Inside a robot's forearm, this part carries the drive for the tool's rotation from the elbow to the wrist. It turns at up to 2,550 rpm with a peak torque of 8.5 N m, inside a tube of 17 mm bore that turns separately. The splined shafts that it joins end 997 mm apart. A coupling goes over each of them, with a socket 20 mm deep for a 12 mm shaft, its floor 0.5 mm from the splined end and a 3 mm cross pin at half its depth. Two plastic steady bushes, also pinned with 3 mm pins, may be placed anywhere along it. 1,500 are needed each year.

Ground, hardened 12 mm shafting is already straight and to size, so it only has to be cut to length and drilled. Its skin is near 60 HRC, too hard for a saw or an ordinary drill, so this takes an abrasive wheel and solid-carbide drills. The length is 997 - 2 x 0.5 = 996 mm.

Torque isn't the problem: 16 x 8.5 / (π x 0.012³) is 25 MPa in the plain shaft, and four times that at the edge of a pin hole is still little for this steel. Whirling is the problem. Held only at its ends, a 12 mm steel shaft of this length has its first critical speed near 1,460 rpm, well below the 2,550 it must run at.

The two bushes therefore divide it into nearly equal thirds. Their pin holes are 331.5 and 666.5 mm from one end, so the longest span is 335 mm. Between bushes that stood still, critical speed would rise with the square of the shortening, to about 12,900 rpm.

But the bushes run in the tube, and that bends too. It is steel, 25 mm outside, and about 1.02 m long between its splines. Tube and shaft together have a bending stiffness of 3,300 N m² and weigh 2.96 kg/m, so their first critical speed is 60 x π/2 x √(3,300 / 2.96) / 1.02², or near 3,000 rpm. That is the real limit: 2,550 rpm stays below it, but only by some 15%.

The other two holes are 10 mm from the ends, at the middle of the coupling sockets. All four are 3 mm, go right through and lie in one line, so the shaft is drilled in one clamping.

The part in build123d (millimetres):

```python
"""Drive shaft."""

import math
from collections import namedtuple
from build123d import *

PX = (1, 0, 0)
PZ = (0, 0, 1)
Pad = namedtuple("Pad", "name way outline corner island stock", defaults=(10, None, 6))  # a milled face
Land = namedtuple("Land", "name way at outer inner stock", defaults=(0, 6))  # a round milled face
Seat = namedtuple("Seat", "name way at steps cored", defaults=(0,))  # a stepped bore: (diameter, depth), ...
Holes = namedtuple("Holes", "name way spots d depth kind sink", defaults=("drilled", None))  # sink: (diameter, height) over the spot
Gland = namedtuple("Gland", "name way at ring")  # the groove for an O-ring: in a face, or with no way round a spigot
Groove = namedtuple("Groove", "name mouth floor start end")  # turned round z, from the diameter of its mouth to that of its floor
Spline = namedtuple("Spline", "module teeth length run_out")
Round = namedtuple("Round", "outside inside", defaults=(None,))  # (radius, z) from the bottom up
Spur = namedtuple("Spur", "module teeth start end blank bore key")
Bearing = namedtuple("Bearing", "bore outside width")


def sin(angle):
    return math.sin(math.radians(angle))


def box_of(u0, u1, v0, v1):
    return [(u0, v0), (u1, v0), (u1, v1), (u0, v1)]


def stepped(z, *runs, edge=0.5, bore=False):
    """A turned outline from z up through (diameter, end), with its outside corners chamfered."""
    way, points = -1 if bore else 1, []
    for k, (d, end) in enumerate(runs):
        r = d / 2
        below, above = (way * (r - runs[j][0] / 2) if 0 <= j < len(runs) else r for j in (k - 1, k + 1))
        points += [(r - way * edge, z), (r, z + edge)] if below > edge else [(r, z)]
        points += [(r, end - edge), (r - way * edge, end)] if above > edge else [(r, end)]
        z = end
    return points


def bored(z, *runs, edge=0.5):
    return stepped(z, *runs, edge=edge, bore=True)


FOREARM = 1295
DRAFT = 1.5
LEAD_IN = 0.5
SEAT = 0.01
RING_SQUEEZE = 0.2
G1_8, G1_4 = 9.73, 13.16
PITCH = {3: 0.5, 4: 0.7, 5: 0.8, 6: 1, 8: 1.25, G1_8: 0.907, 10: 1.5, 12: 1.75, G1_4: 1.337, 16: 2, 20: 2.5}
B6001 = Bearing(12, 28, 8)
B6804 = Bearing(20, 32, 7)
J6_GEAR_SEAL = Bearing(12, 28, 7)
QUILL_END = 142
ROD_SPLINE = Spline(0.5, 21, 16, 6)
SPLINE_FLOAT = 0.5


def over_tips(spline):
    return spline.module * (spline.teeth + 2)


def neck(spline, start):
    return Groove("hob run-out", over_tips(spline), spline.module * (spline.teeth - 2.5) - 0.2, start, start + spline.run_out)


def spur(module, teeth, start, end, bore, key, below=(), above=(), inside=None):
    """A gear's sizes: teeth from start to end, hubs (diameter, end) below and above them."""
    runs = [*below, (module * (teeth + 2), end), *above]
    return Spur(module, teeth, start, end, Round(stepped(0, *runs), bored(0, *(inside or [(bore, runs[-1][1])])) if bore else None), bore, key)


J6_NOSE = 46
J6_GEAR_NECK = neck(ROD_SPLINE, J6_NOSE)
J6_GEAR = spur(2, 44, 11, 24, 0, None, [(B6804.bore + SEAT, B6804.width), (23, 11)],
               [(23, 29), (B6804.bore + SEAT, 36), (J6_GEAR_SEAL.bore, J6_NOSE), (over_tips(ROD_SPLINE), J6_GEAR_NECK.end + ROD_SPLINE.length)])
J6_GEAR_X = 55
TAIL_BEARING_X = -QUILL_END - B6001.width
MITRE_SHAFT_NECK = neck(ROD_SPLINE, TAIL_BEARING_X - 3 - ROD_SPLINE.run_out)
MITRE_SHAFT_X = MITRE_SHAFT_NECK.start - ROD_SPLINE.length
ROD_D = 12
SHAFT_SOCKET = 20
ROD_PIN_D = 3
ROD_START, ROD_END = J6_GEAR_X + J6_GEAR.blank.outside[-1][1] + SPLINE_FLOAT, FOREARM + MITRE_SHAFT_X - SPLINE_FLOAT
STEADIES = (455, 790)
ROD_PINS = Holes("pins", PX, [(ROD_D / 2, 0, x - ROD_START) for x in (*STEADIES, ROD_START + SHAFT_SOCKET / 2, ROD_END - SHAFT_SOCKET / 2)], ROD_PIN_D, ROD_D)


def rounded(corners, radius=0):
    """A sketch of an outline; a corner may have a radius of its own as its third size."""
    with BuildSketch() as outline:
        Polygon(*(c[:2] for c in corners), align=None)
        for c in corners:
            if r := c[2] if len(c) > 2 else radius:
                fillet(outline.vertices().sort_by_distance((c[0], c[1], 0))[0], r)
    return outline.sketch


def prism(way, spots, length, radius=0, taper=DRAFT, edge=0):
    """An outline in space drawn out along way, with draft, and its far edge rounded. radius: one for all corners, or one each."""
    plane = Plane(spots[0], z_dir=way)
    radii = radius if isinstance(radius, list) else [radius] * len(spots)
    outline = rounded([(*tuple(plane.to_local_coords(Vector(s)))[:2], r) for s, r in zip(spots, radii)])
    with BuildPart() as part:
        with BuildSketch(plane):
            add(outline)
        extrude(amount=length, taper=taper)
        if edge:
            fillet(part.faces().sort_by(Axis((0, 0, 0), way))[-1].edges(), edge)
    return part.part


def spun(profile, at=(0, 0, 0), way=PZ):
    """A profile of (radius, height) turned about way."""
    with BuildPart() as part:
        with BuildSketch(Plane(Plane(at, z_dir=way).location * Plane.XZ.location)):
            add(rounded(profile))
        revolve(axis=Axis(at, way))
    return part.part


def boss(way, at, d, length, taper=DRAFT, edge=0):
    return spun([(0, 0), (d / 2, 0), (d / 2 - length * sin(taper), length, edge), (0, length)], at, way)


def rod(way, at, d, length):
    return boss(way, at, d, length, 0)


def chips(cut):
    """What a machined feature takes away."""
    if isinstance(cut, Pad):
        taken = prism(cut.way, cut.outline, cut.stock, cut.corner, 0)
        return [taken - prism(cut.way, cut.island, cut.stock, 0, 0) if cut.island else taken]
    if isinstance(cut, Land):
        return [spun(box_of(cut.inner / 2, cut.outer / 2, 0, cut.stock), cut.at, cut.way)]
    if isinstance(cut, Gland):
        r, cord = cut.ring.bore / 2, cut.ring.cord
        return [spun(box_of(r, r + cord + 1, (RING_SQUEEZE - 1) * cord, 0), cut.at, cut.way) if cut.way else spun(box_of(r, r + cord, -(cord + 1) / 2, (cord + 1) / 2), cut.at)]
    if isinstance(cut, Groove):
        return [spun(box_of(*sorted((cut.floor / 2, cut.mouth / 2 + math.copysign(1, cut.mouth - cut.floor))), cut.start, cut.end))]
    if isinstance(cut, Seat):
        mouth = cut.steps[0][0] / 2
        profile, top = [(0, 6), (mouth + LEAD_IN, 6), (mouth + LEAD_IN, 0)], LEAD_IN
        for d, depth in cut.steps:
            profile, top = [*profile, (d / 2, -top), (d / 2, -depth)], depth
        return [spun([*profile, (0, -top)], cut.at, cut.way)]
    r = cut.d / 2
    profile = [(0, cut.sink[1]), (cut.sink[0] / 2, cut.sink[1]), (cut.sink[0] / 2, 0), (r, 0)] if cut.sink else [(0, 0), (r, 0)]
    profile.append((r, -cut.depth))
    if cut.kind == "tapped":
        profile += [(r - PITCH[cut.d] / 2, -cut.depth), (r - PITCH[cut.d] / 2, -cut.depth - 2 * PITCH[cut.d])]
    hole = spun([*profile, (0, profile[-1][1])], way=cut.way)
    return [Pos(spot) * hole for spot in cut.spots]


blank = rod(PZ, (0, 0, 0), ROD_D, ROD_END - ROD_START)
cuts = dict(pins=ROD_PINS)

with BuildPart() as part:
    add(blank)
    for kind in (Pad, Land, Seat, Gland, Holes):
        if taken := [chip for cut in cuts.values() if isinstance(cut, kind) for chip in chips(cut)]:
            add(taken, clean=kind is not Holes, mode=Mode.SUBTRACT)

result = part.part
```
